This housing carries every other piece of a three-jaw air gripper, 1,000 a year; heights run from its rear face, and the jaws stand at 0, 120 and 240°. The rear takes a 65 mm pilot, a DIN 472 ring 65 x 2.5 from height 2.5, a 65 x 4 mm cap, and a 63 mm piston stopping at 33.5, its 16 mm rod sealed by a 16 x 2 O-ring; the front takes a cam with 11.5 mm arms sweeping radius 25 and heights 40.5 to 60.5, jaws with 23.7 x 11 mm feet from height 44 under 12 mm necks, and a 41.7 x 1 mm cover flush at 62, screwed M3 on a 33 mm circle. M6 screws fit from either end on a 76 mm circle with a 5 mm dowel 30° from one, four switch brackets need grooves 6.8 mm wide, 6.7 deep and 5.8 at the mouth, 0.7 MPa air enters by two M5 ports, and each jaw tilts under 503 N at height 96.

The housing is mostly guides and bores, so it needs hard surfaces on a metal that cuts fast: 6061-T6, hard anodised. The four bracket grooves run the full length, so they come with an extruded profile. The rest is turned and milled.

At 86 mm across, 1.7 mm is left outside the 6.6 mm through holes for the M6 screws. Their heads sit in open pockets 14 mm deep. The rear M6 threads lie under the jaws, midway between the through holes.

A 6.5 mm wall parts cylinder from cam pocket. Its O-ring groove sits 1 mm from the cylinder side, which leaves a 2.8 mm land by the cam, where side load arrives.

Tilting jaws pull on the slots' lips. These have 5 mm of metal above the feet at the bevelled rim and 7 mm just inside it, and 1 mm radii at their roots to lower the stress. A 0.5 mm relief in each slot's floor stores grease. Each port reaches its chamber by a 2 mm drilling.

The part in FreeCAD (millimetres):

```python
"""Body."""

from math import cos, radians, sin, sqrt, tan

import FreeCAD as App
import Part
from FreeCAD import Vector

JAWS = 3
BETWEEN_JAWS = 180 / JAWS
EDGE, LEAD = 0.3, 0.5
SEAL_LEAD = 0.8  # length of a 20 degree lead-in that a seal passes, EDGE deep
DRILL_POINT = 140
BODY_D, BODY_L = 86, 62
RIM_ACROSS, RIM_ALONG = 4, 2
BOLT_CIRCLE, BOLT_HOLE = 76, 6.6  # ISO 273 clearance for M6
POCKET_W, POCKET_DEPTH = 11, 14
GROOVE_OFF = 20  # degrees to each side of two bolt holes
GROOVE_ANGLES = [hole * BETWEEN_JAWS + side * GROOVE_OFF for hole in (1, -1) for side in (-1, 1)]
GROOVE_W, GROOVE_MOUTH, GROOVE_DEPTH, GROOVE_LIP, GROOVE_CORNER = 6.8, 5.8, 6.7, 2.8, 0.4  # for the brackets of the auto switches
PORTS = {"open": (198, 10, 1), "close": (157, 33, -1)}  # angle, height, side to which its drilling is set off
PORT_D, PORT_PITCH = 5, 0.8  # M5 air port
SPOT_D, SPOT_DEPTH = 9.5, 1
PORT_THREAD, PORT_DRILLED = 6, 8
PASSAGE_D, PASSAGE_OFF = 2, 0.7
SEAT_D, RECESS_DEPTH = 65, 2.5  # locating recess 65 H9, which goes on as the cap's seat
MOUNT_D, MOUNT_PITCH, MOUNT_THREAD, MOUNT_DRILLED = 6, 1, 12, 15  # M6
DOWEL_D, DOWEL_DEPTH, DOWEL_CORE, DOWEL_DRILLED, DOWEL_ANGLE = 5, 5, 4.8, 5.6, 150  # for an ISO 2338 pin
BORE_D = 63
BORE_LEAD, BORE_LEAD_L = 0.55, 1.5  # 20 degree lead-in, wider than the free piston seal
ROD_D = 16
WALL_Z, WALL_T = 33.5, 6.5  # inner wall
RING_T, RING_GROOVE_D, RING_GROOVE_W = 2.5, 68, 2.65  # DIN 472 for a 65 bore
ROD_GLAND_D = 19.3
ROD_GLAND_W = 2.7
ROD_GLAND_Z = WALL_Z + 1  # far back, since the land next to the cam carries the side load
CAM_BORE_D = 26  # room for the cam
CAM_FLOOR = WALL_Z + WALL_T
CAP_Z = RECESS_DEPTH + RING_T
CAP_T, CAP_END_PLAY = 4, 0.2
SHOULDER_Z = CAP_Z + CAP_T + CAP_END_PLAY
ARM_R = 25
SLOT_Z, FOOT_W, FOOT_H, NECK_W = 44, 24, 11, 12
RELIEF = 0.5
SLOT_OVER = 0.03  # to the middle of the slots' tolerance, in width and height
LIP_ROOT_R = 1  # in the slot's corner under each lip, which an inside grip bends; the foot's bevel clears it
COVER_SEAT_D = 42
COVER_T = 1
COVER_Z = BODY_L - COVER_T
SCREW_CIRCLE, SCREW_D, SCREW_PITCH = 33, 3, 0.5
SCREW_THREAD = 8
SCREW_DRILLED = 9.5
BODY_R = BODY_D / 2
SLOT_W, SLOT_FLOOR, SLOT_ROOF = NECK_W + SLOT_OVER, SLOT_Z - SLOT_OVER / 2, SLOT_Z + FOOT_H + SLOT_OVER / 2
ORIGIN, X_AXIS, Z_AXIS = Vector(0, 0, 0), Vector(1, 0, 0), Vector(0, 0, 1)


def polar(r, angle):
    return r * cos(radians(angle)), r * sin(radians(angle))


def around(shape, start=0):
    """Copies of a shape about Z, one per jaw."""
    return [shape.rotated(ORIGIN, Z_AXIS, start + i * 360 / JAWS) for i in range(JAWS)]


def point_length(d):
    return d / 2 / tan(radians(DRILL_POINT / 2))


def half_section(points):
    """A closed outline of (radius, height) points, to be revolved about Z."""
    outline = [Vector(r, 0, z) for r, z in points]
    return Part.Face(Part.makePolygon(outline + outline[:1]))


def blind_hole(d, depth, core, drilled, mouth=EDGE, pointed=True):
    """A tapped or reamed hole from z = 0 down: its chamfer, its full size, and the drilling below."""
    tip = drilled + point_length(core) * pointed
    section = half_section([(0, 0), (d / 2 + mouth, 0), (d / 2, -mouth), (d / 2, -depth), (core / 2, -depth), (core / 2, -drilled), (0, -tip)])
    return section.revolve(ORIGIN, Z_AXIS, 360)


def sensor_groove(to_r):
    """A sensor groove that opens toward +x."""
    floor = BODY_R - GROOVE_DEPTH
    foot = Part.makeBox(GROOVE_DEPTH - GROOVE_LIP, GROOVE_W, BODY_L, Vector(floor, -GROOVE_W / 2, 0))
    foot = foot.makeFillet(GROOVE_CORNER, [e for e in foot.Edges if e.BoundBox.ZLength > BODY_L / 2])
    opening = Part.makeBox(to_r - floor, GROOVE_MOUTH, BODY_L, Vector(floor, -GROOVE_MOUTH / 2, 0))
    return foot.fuse(opening).removeSplitter()


def pocket_mouth():
    """Where a bolt pocket's wall turns out at 45 degrees to break the edge at the rim."""
    return sqrt(BODY_R**2 - (POCKET_W / 2) ** 2) - LEAD


seat, bore, rod = SEAT_D / 2, BORE_D / 2, ROD_D / 2
ring_top, gland_top = RECESS_DEPTH + RING_GROOVE_W, ROD_GLAND_Z + ROD_GLAND_W
outside = [(BODY_R - LEAD, 0), (BODY_R, LEAD), (BODY_R, BODY_L - RIM_ALONG), (BODY_R - RIM_ACROSS, BODY_L)]
front = [(COVER_SEAT_D / 2, BODY_L), (COVER_SEAT_D / 2, COVER_Z), (CAM_BORE_D / 2 + LEAD, COVER_Z), (CAM_BORE_D / 2, COVER_Z - LEAD), (CAM_BORE_D / 2, CAM_FLOOR)]
rod_hole = [(rod, CAM_FLOOR), (rod, gland_top), (ROD_GLAND_D / 2, gland_top), (ROD_GLAND_D / 2, ROD_GLAND_Z), (rod, ROD_GLAND_Z), (rod, WALL_Z + EDGE), (rod + EDGE, WALL_Z)]
cylinder = [(bore, WALL_Z), (bore, SHOULDER_Z + BORE_LEAD_L), (bore + BORE_LEAD, SHOULDER_Z), (seat, SHOULDER_Z)]
rear = [(seat, ring_top + EDGE), (seat + EDGE, ring_top), (RING_GROOVE_D / 2, ring_top), (RING_GROOVE_D / 2, RECESS_DEPTH), (seat, RECESS_DEPTH), (seat, SEAL_LEAD), (seat + EDGE, 0)]
groove = sensor_groove(BODY_R + 1)
mount_hole = blind_hole(MOUNT_D, MOUNT_THREAD, MOUNT_D - MOUNT_PITCH, MOUNT_DRILLED)
dowel_hole = blind_hole(DOWEL_D, DOWEL_DEPTH, DOWEL_CORE, DOWEL_DRILLED)
screw_hole = blind_hole(SCREW_D, SCREW_THREAD, SCREW_D - SCREW_PITCH, SCREW_DRILLED, LEAD)
port_hole = blind_hole(PORT_D, PORT_THREAD, PORT_D - PORT_PITCH, PORT_DRILLED, pointed=False)

slot_foot = Part.makeBox(BODY_R + 1, FOOT_W, SLOT_ROOF - SLOT_FLOOR, Vector(0, -FOOT_W / 2, SLOT_FLOOR))
slot_foot = slot_foot.makeFillet(LIP_ROOT_R, [e for e in slot_foot.Edges if e.Length > BODY_R and e.CenterOfMass.z > SLOT_Z + FOOT_H / 2])
lip_edges = []
for y in (-SLOT_W / 2, SLOT_W / 2):
    corners = [Vector(0, y - EDGE, SLOT_ROOF), Vector(0, y, SLOT_ROOF - EDGE), Vector(0, y + EDGE, SLOT_ROOF), Vector(0, y, SLOT_ROOF + EDGE)]
    lip_edges.append(Part.Face(Part.makePolygon(corners + corners[:1])).extrude(Vector(BODY_R + 1, 0, 0)))

# The seam of the outside lies in a sensor groove, that of the cavity in a T slot
body = half_section([(0, 0)] + outside + [(0, BODY_L)]).revolve(ORIGIN, Z_AXIS, 360)
body = body.rotated(ORIGIN, Z_AXIS, GROOVE_ANGLES[0])
cavity = half_section([(0, BODY_L)] + front + rod_hole + cylinder + rear + [(0, 0)]).revolve(ORIGIN, Z_AXIS, 360)
body = body.cut(cavity)

# Sensor grooves
for angle in GROOVE_ANGLES:
    body = body.cut(groove.rotated(ORIGIN, Z_AXIS, angle))

# T slots: the neck, which also relieves the floor, the foot, and the broken edges of the lips
neck = Part.makeBox(BODY_R + 1, SLOT_W, BODY_L, Vector(0, -SLOT_W / 2, SLOT_Z - RELIEF))
for tool in [neck, slot_foot] + lip_edges:
    for cutter in around(tool):
        body = body.cut(cutter)

# Room for the cam's arms below the slots
arm_end = Part.Arc(Vector(ARM_R, -SLOT_W / 2, CAM_FLOOR), Vector(ARM_R + SLOT_W / 2, 0, CAM_FLOOR), Vector(ARM_R, SLOT_W / 2, CAM_FLOOR)).toShape()
arm_sides = Part.makePolygon([
    Vector(ARM_R, SLOT_W / 2, CAM_FLOOR),
    Vector(0, SLOT_W / 2, CAM_FLOOR),
    Vector(0, -SLOT_W / 2, CAM_FLOOR),
    Vector(ARM_R, -SLOT_W / 2, CAM_FLOOR),
])
arm_room = Part.Face(Part.Wire([arm_end] + arm_sides.Edges)).extrude(Vector(0, 0, SLOT_Z - CAM_FLOOR))
for cutter in around(arm_room):
    body = body.cut(cutter)
body = body.removeSplitter()

# Bolt pockets and through holes
mouth = pocket_mouth()
bolt_x = BOLT_CIRCLE / 2
pocket_end = Part.Arc(Vector(bolt_x, POCKET_W / 2, BODY_L), Vector(bolt_x - POCKET_W / 2, 0, BODY_L), Vector(bolt_x, -POCKET_W / 2, BODY_L)).toShape()
pocket_sides = Part.makePolygon([
    Vector(bolt_x, -POCKET_W / 2, BODY_L),
    Vector(mouth, -POCKET_W / 2, BODY_L),
    Vector(mouth + 2, -POCKET_W / 2 - 2, BODY_L),
    Vector(mouth + 2, POCKET_W / 2 + 2, BODY_L),
    Vector(mouth, POCKET_W / 2, BODY_L),
    Vector(bolt_x, POCKET_W / 2, BODY_L),
])
pocket = Part.Face(Part.Wire([pocket_end] + pocket_sides.Edges)).extrude(Vector(0, 0, -POCKET_DEPTH))
pocket_edge = Part.makeCone(POCKET_W / 2 - LEAD, POCKET_W / 2 + EDGE, LEAD + EDGE, Vector(bolt_x, 0, BODY_L - LEAD - EDGE))
bolt_hole = Part.makeCylinder(BOLT_HOLE / 2, BODY_L, Vector(bolt_x, 0, 0))
bolt_hole_edge = Part.makeCone(BOLT_HOLE / 2 + EDGE, BOLT_HOLE / 2, EDGE, Vector(bolt_x, 0, 0))
for tool in (pocket, pocket_edge, bolt_hole, bolt_hole_edge):
    for cutter in around(tool, BETWEEN_JAWS):
        body = body.cut(cutter)

# Holes for the cover screws
for cutter in around(screw_hole.translated(Vector(SCREW_CIRCLE / 2, 0, COVER_Z)), BETWEEN_JAWS):
    body = body.cut(cutter)

# Tapped holes and dowel hole of the rear face
for cutter in around(mount_hole.rotated(ORIGIN, X_AXIS, 180).translated(Vector(BOLT_CIRCLE / 2, 0, 0))):
    body = body.cut(cutter)
body = body.cut(dowel_hole.rotated(ORIGIN, X_AXIS, 180).translated(Vector(*polar(BOLT_CIRCLE / 2, DOWEL_ANGLE), 0)))

# Air ports: spot face, thread and the drilling into the chamber
for angle, height, side in PORTS.values():
    outward = Vector(*polar(1, angle), 0)
    spot = Vector(*polar(BODY_R - SPOT_DEPTH, angle), height)
    body = body.cut(Part.makeCylinder(SPOT_D / 2, 2 * SPOT_DEPTH, spot, outward))
    port = port_hole.copy()
    port.Placement = App.Placement(spot, App.Rotation(Z_AXIS, outward))
    body = body.cut(port)
    body = body.cut(Part.makeCylinder(PASSAGE_D / 2, BODY_R - bore, spot + Vector(0, 0, side * PASSAGE_OFF), outward * -1))

result = body.removeSplitter()
Part.show(result)
```
